This bulkhead joins the nose structure of a foam model airplane to its battery bay. Heights are from the nose axis, sideways sizes from the centre line.

- It sits in a groove 1.4 mm deep in the foam shells; the groove's floor is a rounded section about 50 mm wide and 52 high.
- Pieces that meet it end in tabs 2 mm long:
  - keel, from 3 mm to port up to the centre line: −19 to −13 and +13 to +19;
  - two foreplane ribs, 17 to 20 mm out: −15 to −10 and +10 to +15;
  - battery tray, 2 mm thick: two tabs 7 mm wide, 9 mm out, −23.5 to −21.5;
  - two side ribs, 23 to 25 mm out: −5 to +3.
- A servo lead of three 1.2 mm cores passes about 18 mm out, near axis height.
- In a 10 g landing the nose puts 0.7 N·m on the keel's tabs, and the battery pushes forward with 22 N.
- One per airplane, 1,500 a year.

Ten tabs arrive from both sides, so accurate slots matter most. Laser-cut birch plywood gives them in one cut, with the wood's grain crossed against splitting. The tabs are 2 mm long, and 2 mm sheet makes them end flush.

The outline fills the groove in the shells, which holds the former square while the glue sets. Every slot is 0.3 mm larger than its tab. The side ribs' slots reach the edge of the sheet, because the body is no wider there, and become open notches.

The keel's tabs are 32 mm apart, so 0.7 N·m puts 700 / 32 = 22 N on each. Glue round one tab covers 2 × (3 + 6) × 2 = 36 mm², which makes 0.6 MPa, light work for a wood joint.

Between the slots of each foreplane rib is a window, 12 mm wide and 14 high. One of the two passes the servo's lead, and each leaves about 3 mm of wood to the slots above and below.

The part in FreeCAD (millimetres):

```python
"""Front former. x is to starboard from the centre line, y is up from the floor under the airplane, with the nose axis at y = 104, and z runs aft from the front face."""

import math
import FreeCAD as App
import Part
from FreeCAD import Vector

WING_Z = 96  # chord plane of the wing
AXIS_Z = 104  # nose, foreplane hinge and thrust line
PLY = 2
THICK_PLY = 3
PLAY = 0.3
NOSE_S, TAIL_S = 36, 500
HULL = [(NOSE_S, 21, 125, 83, 2, AXIS_Z, 12, 10),
        (60, 24.5, 128.5, 79, 2.3, AXIS_Z, 12, 10),
        (90, 27.5, 132, 75.5, 2.8, AXIS_Z, 12, 10),
        (128, 29.5, 135, 73, 3.3, AXIS_Z, 12, 10),
        (168, 31.5, 136.5, 72, 3.6, WING_Z, 12, 10),
        (210, 32.5, 137, 72, 3.7, WING_Z, 14, 10),
        (290, 32.5, 137, 72, 3.7, WING_Z, 23, 13),
        (345, 32.5, 137, 72, 3.5, WING_Z, 33, 18),
        (390, 32, 137, 72, 3.1, WING_Z, 42, 24),
        (445, 31, 136.5, 73, 2.7, WING_Z, 47, 28),
        (TAIL_S, 29, 136, 74, 2.4, WING_Z, 45, 30)]
FORMER_INSET = 3.6
FRONT_S = 108
TRAY_Z = 80.5
TRAY_TABS = 9
TAB_W = 7
SIDE_X = 23
FORE_TAB = (99, 107)
CANARD_ROOT = 20
RIB_TABS = [(89, 94), (114, 119)]
RIB_NOTCH = (103, 97, 111)
KEEL_TABS = [(85, 91), (117, 123)]
SERVO_TAB = (-12, -10)
NOSE_ARM_X = 12


def eased(rows, at):
    """The row at that value of the first column, on curves that pass through the rows and never overshoot them."""
    steps = [b[0] - a[0] for a, b in zip(rows, rows[1:])]
    rates = [[(v - u) / h for u, v in zip(a, b)] for a, b, h in zip(rows, rows[1:], steps)]
    slopes = [rates[0], *([2 * p * q / (p + q) if p * q > 0 else 0 for p, q in zip(a, b)] for a, b in zip(rates, rates[1:])), rates[-1]]
    k = min(max(sum(row[0] <= at for row in rows) - 1, 0), len(steps) - 1)
    h, t = steps[k], (at - rows[k][0]) / steps[k]
    return [(1 + 2 * t) * (1 - t) ** 2 * a + t * (1 - t) ** 2 * h * p + t * t * (3 - 2 * t) * b + t * t * (t - 1) * h * q
            for a, b, p, q in zip(rows[k], rows[k + 1], slopes[k], slopes[k + 1])]


def hull_wire(row, inset=0):
    """A section of the fuselage in XY: the deck and the two cheeks, blended."""
    _, half, top, bottom, fullness, mid, cheek, rise = row
    points = []
    # the curve starts and ends at the side, where a slot cuts its joint away
    for angle in range(0, 360, 5):
        c, s = math.cos(math.radians(angle)), math.sin(math.radians(angle))
        ovals = ((half, top - mid if s > 0 else mid - bottom, fullness), (cheek, rise if s > 0 else min(rise, mid - bottom - 3), 2.8))
        radii = [(abs(c / (a - inset)) ** n + abs(s / (b - inset)) ** n) ** (-1 / n) for a, b, n in ovals]
        r = sum(v ** 32 for v in radii) ** (1 / 32)
        points.append(Vector(r * c, mid + r * s, 0))
    curve = Part.BSplineCurve()
    curve.interpolate(Points=points, PeriodicFlag=True, Parameters=[float(i) for i in range(len(points) + 1)])
    return Part.Wire([curve.toShape()])


def hull_face(station, inset):
    return Part.Face(hull_wire(eased(HULL, station), inset))


def slots(*spans):
    """Slots for tabs: x from and to, y from and to."""
    return [Part.makeBox(abs(x1 - x0) + PLAY, abs(y1 - y0) + PLAY, PLY + 2,
                         Vector(min(x0, x1) - PLAY / 2, min(y0, y1) - PLAY / 2, -1))
            for x0, x1, y0, y1 in spans]


def window(x0, x1, y0, y1, corner=3):
    box = Part.makeBox(x1 - x0, y1 - y0, PLY + 2, Vector(x0, y0, -1))
    return box.makeFillet(corner, [e for e in box.Edges if e.BoundBox.ZLength > PLY])


TRAY_SLOTS = [(x - TAB_W / 2, x + TAB_W / 2, TRAY_Z, TRAY_Z + PLY) for x in (TRAY_TABS, -TRAY_TABS)]
KEEL_X = (NOSE_ARM_X + SERVO_TAB[0] - THICK_PLY, NOSE_ARM_X + SERVO_TAB[0])


def side_slots(heights):
    return [(x * SIDE_X, x * (SIDE_X + PLY), *heights) for x in (1, -1)]


part = hull_face(FRONT_S, FORMER_INSET).extrude(Vector(0, 0, PLY))
openings = slots(*TRAY_SLOTS, *side_slots(FORE_TAB), *((*KEEL_X, *tab) for tab in KEEL_TABS))
for x in (1, -1):
    openings += slots(*((x * (CANARD_ROOT - THICK_PLY), x * CANARD_ROOT, *tab) for tab in RIB_TABS))
    openings.append(window(*sorted((x * 8, x * CANARD_ROOT)), *RIB_NOTCH[1:]))

result = part.cut(openings)
Part.show(result)
```
